Your part is the plate on the floor of a drone's hull that ties six arm ribs together and anchors what hangs below. The hull's floor is flat to radius 158, then turns up into the bilge at an inside radius of 88. Datum: hull centre, nose at +x.

- Ribs: 2 mm thick, at 30° and every 60° on. Their feet end up at radius 131 to 151 in your plane and pull outward with up to 0.75 kN. They go in after the plate, from above, 53 mm further inboard, and slide out.
- Payload: M4 at (±50, ±50).
- Landing gear: pairs of M3 screws from below, 28 apart along x, centred on (±125.4, ±70), turned 4° (clockwise at front left, mirrored elsewhere). Nobody can reach their nuts later.
- M3 posts: radius 67 at 60°, 120°, 240° and 300°; also (118, ±24).
- Transmitter: M3 at (91, ±20), lead 8 mm at (96, 0).
- Cable gland nut, 18 across flats, at (-98, 0).
- Hull drains: radius 115, at the same angles as the first posts; keep them open.

A live circuit board stands 12 mm above. 200 a year.

The plate has to hold six outward pulls, take many holes and lie under a live board. Phenolic laminate insulates, bonds well and is routed straight from sheet, so 200 a year need no tool. I make it 3 mm thick.

The outline is a hexagon, 290 mm across flats, with its corners on the ribs and trimmed to 160 mm radius. That is 2 mm past the flat, where the bilge has risen only 0.02 mm, which the glue takes up. Each rib gets a window 20 mm wide, where its foot drops in 53 mm inboard. The window narrows through a flared mouth to a 2.4 mm slot with a shut outer end. Bonded on both sides over 18.2 mm, as far as the relief across the slot's end, the foot loads the adhesive to 750 / (2 × 18.2 × 3) ≈ 7 MPa, and the shut end backs it up.

The landing gear's holes are 4.2 mm, for broaching nuts pressed in beforehand, so the screws need no hand inside. Four 50 mm windows and a 112 mm centre hole save mass, and the windows leave the hull's drains open. A 26 mm opening clears the gland's nut.

The part in CadQuery (millimetres):

```python
"""Floor frame."""

import math
import cadquery as cq

AZIMUTHS = [30 + 60 * k for k in range(6)]
GLUE = 0.2  # bond line
PLATE = 2
M3_CLEAR = 3.4
M4_CLEAR = 4.5
CORNERS = [(1, 1), (-1, 1), (-1, -1), (1, -1)]
GLAND_AT = (-98, 0)
FLOOR_R, FLOOR_FLATS, FLOOR_WINDOW_R, FLOOR_WINDOW_D = 160, 145, 102, 50
FLOOR_T = 3
RIB_FOOT = (131, 151)
RIB_WINDOW = (75, 20)
PANEL_POSTS = [(118, 24), (118, -24)]
SKID_Y = 322
LEG_X = 143
LEG_TOE = 4
SADDLE_Y = 70
SADDLE_SCREWS = 28
BROACH_HOLE = 4.2
MOUNT_SCREWS = [(50 * i, 50 * j) for i, j in CORNERS]
BOARD_SCREW_R = 67
BOARD_SCREWS = [60, 120, 240, 300]
VIDEO_X = 91
VIDEO_SCREWS = [(0, 20), (0, -20)]
VIDEO_LEAD = ((5, 0), 8)


def polar(radius, angle, centre=(0, 0)):
    return (centre[0] + radius * math.cos(math.radians(angle)), centre[1] + radius * math.sin(math.radians(angle)))


def tan(angle):
    return math.tan(math.radians(angle))


SADDLE_PLACES = [(((LEG_X - (SKID_Y - SADDLE_Y) * tan(LEG_TOE)) * i, SADDLE_Y * j), -LEG_TOE * i * j) for i, j in CORNERS]
SADDLE_SPOTS = [polar(side * SADDLE_SCREWS / 2, angle, centre) for centre, angle in SADDLE_PLACES for side in (-1, 1)]
BOARD_SPOTS = [polar(BOARD_SCREW_R, a) for a in BOARD_SCREWS]
VIDEO_SPOTS = [(VIDEO_X + x, y) for x, y in VIDEO_SCREWS]
FLOOR_HOLES = [(M4_CLEAR, MOUNT_SCREWS), (M3_CLEAR, BOARD_SPOTS + PANEL_POSTS + VIDEO_SPOTS), (VIDEO_LEAD[1], [(VIDEO_X + VIDEO_LEAD[0][0], 0)])]

(toe, end), (window, wide) = RIB_FOOT, RIB_WINDOW
mouth, half, slot = toe - 3, wide / 2, PLATE / 2 + GLUE
# a rib's window, the flared mouth and the slot, with a relief across its end
way = (
    cq.Workplane("XY")
    .polyline([(window, -half), (mouth - half, -half), (toe, -slot), (end, -slot), (end, slot), (toe, slot), (mouth - half, half), (window, half)])
    .close()
    .extrude(FLOOR_T)
    .edges("|Z")
    .edges("<X")
    .fillet(6)
)
relief = cq.Workplane("XY").center(end + GLUE - 1, 0).slot2D(6, 2, 90).extrude(FLOOR_T)
way = way.union(relief)

frame = (
    cq.Workplane("XY")
    .polyline([polar(FLOOR_FLATS / math.cos(math.radians(30)), a) for a in AZIMUTHS])
    .close()
    .extrude(FLOOR_T)
    .intersect(cq.Workplane("XY").circle(FLOOR_R).extrude(FLOOR_T))
    .cut(cq.Workplane("XY").circle(56).extrude(FLOOR_T))
)
for d, spots in [(FLOOR_WINDOW_D, [polar(FLOOR_WINDOW_R, a) for a in BOARD_SCREWS]), (26, [GLAND_AT])]:
    frame = frame.cut(cq.Workplane("XY").pushPoints(spots).circle(d / 2).extrude(FLOOR_T))
for a in AZIMUTHS:
    frame = frame.cut(way.rotate((0, 0, 0), (0, 0, 1), a))
for d, spots in [*FLOOR_HOLES, (BROACH_HOLE, SADDLE_SPOTS)]:
    frame = frame.cut(cq.Workplane("XY").pushPoints(spots).circle(d / 2).extrude(FLOOR_T))

result = frame
```
